A filter-regulator hangs at the front of a robot's column, where the operator reads and sets it, and this part carries it. Take the regulator's neck axis at its shoulder as datum. The neck is M42 x 1.5 and 16 mm high, and its panel nut is 55 mm across and 11 mm high. Below the shoulder the body reaches 28 mm to each side, front and rear. The column has two M6 bosses with their faces 38 mm behind the axis, both 29 mm to the left, 29 and 129 mm below the shoulder. Regulator and fittings weigh 0.55 kg, and someone may tug the hose with 100 N. 200 a year, indoors.

The regulator wants a horizontal shelf and the column a vertical face, so one bend does the job. I laser cut and fold 3.04 mm S235, then powder coat it.

The shelf is 64 mm wide with a 42.5 mm hole, which leaves 10.7 mm on each side; the nut presses on the inner 6 mm of that. At this thickness the neck still stands 13 mm above the shelf, enough for the 11 mm nut. A downward tug of 100 N at 38 mm bends the sheet near the fold by 3,800 / 98.6 mm³ = 39 MPa.

The back lies against the bosses and leaves 7 mm behind the regulator's body. Its right edge slopes in, and a strip on the left runs down past the lower boss, since both screws are on that side. The screw holes are 7 mm for M6, so the bracket can be set upright before tightening. The inner bend radius equals the sheet's thickness.

The part in build123d (millimetres):

```python
"""Regulator bracket. From the regulator's shoulder; the panel nut clamps its shelf."""

from build123d import *

Y = Vector(0, 1, 0)
Z = Vector(0, 0, 1)
CUT, KEEP = Mode.SUBTRACT, Mode.INTERSECT
STRAP = 3.04
REGULATOR_AT = (13, -88, 481)
BRACKET_Y = -50
BRACKET_SCREWS = [(-16, 352), (-16, 452)]


def outline(points):
    """A closed sketch through points (u, v) or (u, v, corner radius)."""
    flat = [p[:2] for p in points]
    if sum(a[0] * b[1] - a[1] * b[0] for a, b in zip(flat, flat[1:] + flat[:1])) < 0:
        flat.reverse()
    with BuildSketch() as sketch:
        Polygon(*flat, align=None)
        for u, v, *radius in points:
            if radius and radius[0]:
                fillet(sketch.vertices().sort_by_distance((u, v, 0))[0], radius[0])
    return sketch.sketch


def oblong(u, v, radius=0):
    return [(u[0], v[0], radius), (u[1], v[0], radius), (u[1], v[1], radius), (u[0], v[1], radius)]


def pad(plane, points, start, end, mode=Mode.ADD, draft=0):
    """Extrudes an outline along the plane's normal."""
    face = plane.offset(start) * outline(points).face()
    if end < start:
        face = -face
    extrude(face, abs(end - start), taper=draft, mode=mode)


def turn(profile, plane=Plane.XY, mode=Mode.ADD):
    """Revolves (radius, height) points about the plane's normal."""
    revolve(plane * (Plane.XZ * outline(profile)), Axis(plane.origin, plane.z_dir), mode=mode)


def rod(d, start, end, plane=Plane.XY, mode=Mode.ADD, bore=0):
    turn(oblong((bore / 2, d / 2), (start, end)), plane, mode)


def flange(a, b, out, up, height, t, wider=0):
    """A square bend of radius t from the sheet's edge a-b, which lies on the bend's inner side; height is taken from that side."""
    a, b = Vector(a), Vector(b)
    plane = Plane(a, x_dir=out, z_dir=out.cross(up))
    ends = sorted((0, (b - a).dot(plane.z_dir)))
    with BuildSketch() as bend:
        with Locations((0, t)):
            Circle(2 * t)
            Circle(t, mode=CUT)
        add(outline(oblong((0, 2 * t), (-t, t))), mode=KEEP)
    extrude(plane.offset(ends[0]) * bend.sketch, ends[1] - ends[0])
    pad(plane, oblong((t, 2 * t), (t, height)), ends[0] - wider, ends[1] + wider)


def facing(at, way, across=None):
    return Plane(at, x_dir=across, z_dir=way)


(x, y, z), t, half = REGULATOR_AT, STRAP, 32
back, left, low = BRACKET_Y - y, BRACKET_SCREWS[0][0] - x - 12, BRACKET_SCREWS[0][1] - z - 14
with BuildPart() as part:
    pad(Plane.XZ, [(half, -t), (-half, -t), (left, -18, 4), (left, low, 4), (-14, low, 4), (half, -60, 8)], -back, t - back)
    flange((-half, back - t, -t), (half, back - t, -t), Z, -Y, back - t + 28, t)
    rod(42.5, -1, 4, mode=CUT)
    for u, v in BRACKET_SCREWS:
        rod(7, 0, 60, facing((u - x, 0, v - z), Y), CUT)

result = part.part
```
